Two belts leave a mower's hull through its bulkhead and run round a pulley just ahead. This cover closes them in from the inner side, the top and the front.

- Datum: the bulkhead's front face, the ground, and x to the right of the machine's middle.
- Belt window: x = 156 to 204, 180 to 392 mm high.
- Pulley: 148 mm across, axis 155 mm ahead and 272 mm high, x = 158 to 202. Its shaft bolt reaches in to x = 155.
- A pivot bolt ends at x = 129. A fork plate on the bulkhead ends at x = 113.
- The cutting head swings past, ahead of the axis, 120 mm from it.
- Bulkhead threads: M6 at x = 128, 235 and 365 mm high.
- A separate shield at x = 211 to 213 closes the bottom and the outer side, except for a slot 62 mm wide that runs up from the pulley's shaft and lets the shield go on from below. Its front screw, at x = 223, 219 mm ahead and 330 mm high, needs 2.5 mm of sideways setting each way.
- A 2 mm cheek at x = 216 to 218 shuts that slot. It is welded under this cover's roof.
- Grass, stones, washing.
- 300 a year.

The room is a shell between a turning pulley and a swinging head, so the outline is a polygon round the pulley. Its front corners lie 97 mm from the axis, inside the head's 120 mm, and the sheet stays about 10 mm clear of the rim.

One blank of 2 mm DC01 is laser-cut and folded. The wall stands at x = 144 to 146, between the pivot bolt and the shaft bolt. From it an 88 mm deep roof, nose and front fold outward over the belts. They reach x = 232, past the shield, so that the cheek can be welded under the roof. Without the cheek the belts stay open to fingers above the shaft. The lower edges have no flange, since the shield closes them.

At the bulkhead a 26 mm flange folds the other way, toward the middle, where a spanner reaches its two M6 screws. It ends at x = 118, short of the fork plate. A slot 6.6 × 11.6 mm in the sloping nose gives the shield its 2.5 mm each way.

CAD program (build123d, mm):

```python
"""Belt cover. Here x runs to the machine's left and y to its rear, so places to the right and ahead are negative; z is the height above the ground."""

import math
from build123d import *

SKIN = 2  # covers and guards
CLEAR = {5: 5.5, 6: 6.6, 8: 9, 10: 11, 12: 13.5, 16: 16.3}  # clearance holes
COVER_WALL_X, SHIELD_X, COVER_DEPTH, COVER_TAB, COVER_TAB_Z = -144, -213, 88, 26, (235, 365)
SHIELD_SET = 2.5
SHIELD_EAR_S = (9, 55)
COVER_TAB_X = COVER_WALL_X + 16
SHIELD_EAR_AT = (SHIELD_X - 10, sum(SHIELD_EAR_S) / 2)
COVER_TOP = [(-SKIN, 402), (-180, 363), (-244, 310)]
X = Vector(1, 0, 0)
CUT = Mode.SUBTRACT


def holes(plane, d, points, reach=12):
    """Round holes that go so far to each side of the plane."""
    with BuildSketch(plane) as sketch:
        with Locations(*points):
            Circle(d / 2)
    extrude(sketch.sketch, amount=reach, both=True, mode=CUT)


def slots(plane, width, length, points, turn=0, reach=12):
    with BuildSketch(plane) as sketch:
        with Locations(*points):
            SlotOverall(length, width, rotation=turn)
    extrude(sketch.sketch, amount=reach, both=True, mode=CUT)


def folded(t, faces, out, beside=(), radius=None):
    """Sheet metal from the corners of its faces, with bends of inside radius t if no other is given. The metal lies behind the first face, which looks toward out.
    Each further face is bent up from the first one that shares an edge with it; other shared edges, and those shared with the faces beside,
    become corner seams. A fourth number rounds a free corner."""
    key = lambda p: tuple(round(v, 2) + 0 for v in tuple(p)[:3])
    r = radius or t
    radii = {key(p): p[3] for face in faces for p in face if len(p) > 3}
    rings = [[Vector(*p[:3]) for p in face] for face in (*faces, *beside)]
    rims = lambda ring: [(key(a), key(b)) for a, b in zip(ring, ring[1:] + ring[:1])]
    normal = lambda ring: sum((a.cross(b) for a, b in zip(ring, ring[1:] + ring[:1])), Vector()).normalized()
    if normal(rings[0]).dot(Vector(out)) < 0:
        rings[0].reverse()
    setback, bends = {}, {}
    for k, ring in enumerate(rings[1:], 1):
        if any(edge in rims(earlier) for earlier in rings[:k] for edge in rims(ring)):
            ring.reverse()
        shared = [(j, (b, a)) for j in range(min(k, len(faces))) for a, b in rims(ring) if (b, a) in rims(rings[j])]
        for count, (j, (a, b)) in enumerate(shared):
            start, end = (next(p for p in ring if key(p) == corner) for corner in (a, b))
            along = (end - start).normalized()
            angle = math.atan2(normal(rings[j]).cross(normal(ring)).dot(along), normal(rings[j]).dot(normal(ring)))
            if count == 0 and k < len(faces):
                setback[a, b] = setback[b, a] = (r + t if angle > 0 else r) * math.tan(abs(angle) / 2)
                bends[a, b] = bends[b, a] = dict(start=start, along=along, angle=angle, parent=j, span=[0, (end - start).length])
            else:
                setback[a, b] = setback[b, a] = t * math.tan(max(angle, 0) / 2) + 0.05
    rings, corners = rings[:len(faces)], []
    for ring in rings:
        n, edges, found = normal(ring), rims(ring), []
        for i, p in enumerate(ring):
            pair = edges[i - 1], edges[i]
            ins = n.cross(p - ring[i - 1]).normalized(), n.cross(ring[(i + 1) % len(ring)] - p).normalized()
            s, c = [setback.get(edge, 0) for edge in pair], ins[0].dot(ins[1])
            shift = (ins[0] * (s[0] - s[1] * c) + ins[1] * (s[1] - s[0] * c)) / (1 - c * c) if all(s) else ins[0] * s[0] + ins[1] * s[1]
            for edge in (edge for edge in pair if edge in bends and all(s)):  # a corner relief shortens the bend
                bend = bends[edge]
                at = (p + shift - bend["start"]).dot(bend["along"])
                if key(p) == key(bend["start"]):
                    bend["span"][0] = max(bend["span"][0], at + 1.5, 1.5)
                else:
                    bend["span"][1] = min(bend["span"][1], at - 1.5, (p - bend["start"]).length - 1.5)
            found.append((p, p + shift, pair, ins, all(s)))
        corners.append(found)
    solids = []
    for j, (ring, found) in enumerate(zip(rings, corners)):
        n, points = normal(ring), []
        for p, moved, pair, ins, trimmed in found:
            ends = [bends[e]["start"] + bends[e]["along"] * bends[e]["span"][key(p) != key(bends[e]["start"])] + inward * setback[e] if e in bends else None
                    for e, inward in zip(pair, ins)]
            keep = sum(e is not None for e in ends) < 2 and all(e is None or (e - moved).length > 1 for e in ends)
            points += [q for q in (ends[0], moved if keep else None, ends[1]) if q is not None]
            if (bend := bends.get(pair[1])) and bend["parent"] == j:
                a, b = (bend["start"] + bend["along"] * s + ins[1] * setback[pair[1]] for s in bend["span"])
                hinge = Axis(a - n * (r + t) if bend["angle"] > 0 else a + n * r, bend["along"] * math.copysign(1, bend["angle"]))
                solids.append(Solid.revolve(Face(Wire.make_polygon([a, b, b - n * t, a - n * t])), math.degrees(abs(bend["angle"])), hinge))
        face = Face(Wire.make_polygon(points))
        for p in (p for p in ring if key(p) in radii):
            face = face.fillet_2d(radii[key(p)], [face.vertices().sort_by_distance(p)[0]])
        solids.append(Solid.extrude(face, -n * t))
    return solids[0].fuse(*solids[1:], tol=1e-4).clean()


def lips(face, edges, by):
    """Faces for folded: a flange on each of the numbered edges of a face."""
    pairs = [(face[k][:3], face[(k + 1) % len(face)][:3]) for k in edges]
    return [[a, b, tuple(Vector(b) + by), tuple(Vector(a) + by)] for a, b in pairs]


def facing(y):
    """The front view's plane at y: its points are (x, z), its normal points forward."""
    return Plane.XZ.offset(-y)


def on_line(a, b):
    """The plane through the side view's line from a to b: its points are (x, distance from a)."""
    return Plane(origin=(0, *a), x_dir=X, z_dir=X.cross(Vector(0, b[0] - a[0], b[1] - a[1])))


COVER_NOSE = on_line(COVER_TOP[2], COVER_TOP[1])

wall = [(COVER_WALL_X, y, z) for y, z in (*COVER_TOP, (-244, 234), (-194, 184), (-SKIN, 176))]
with BuildPart() as cover:
    add(folded(SKIN, [wall, *lips(wall, [0, 1, 2], -X * COVER_DEPTH), *lips(wall, [5], X * COVER_TAB)], X))
    holes(facing(0), CLEAR[6], [(COVER_TAB_X, z) for z in COVER_TAB_Z])
    slots(COVER_NOSE, CLEAR[6], CLEAR[6] + 2 * SHIELD_SET, [SHIELD_EAR_AT])

result = cover.part
```
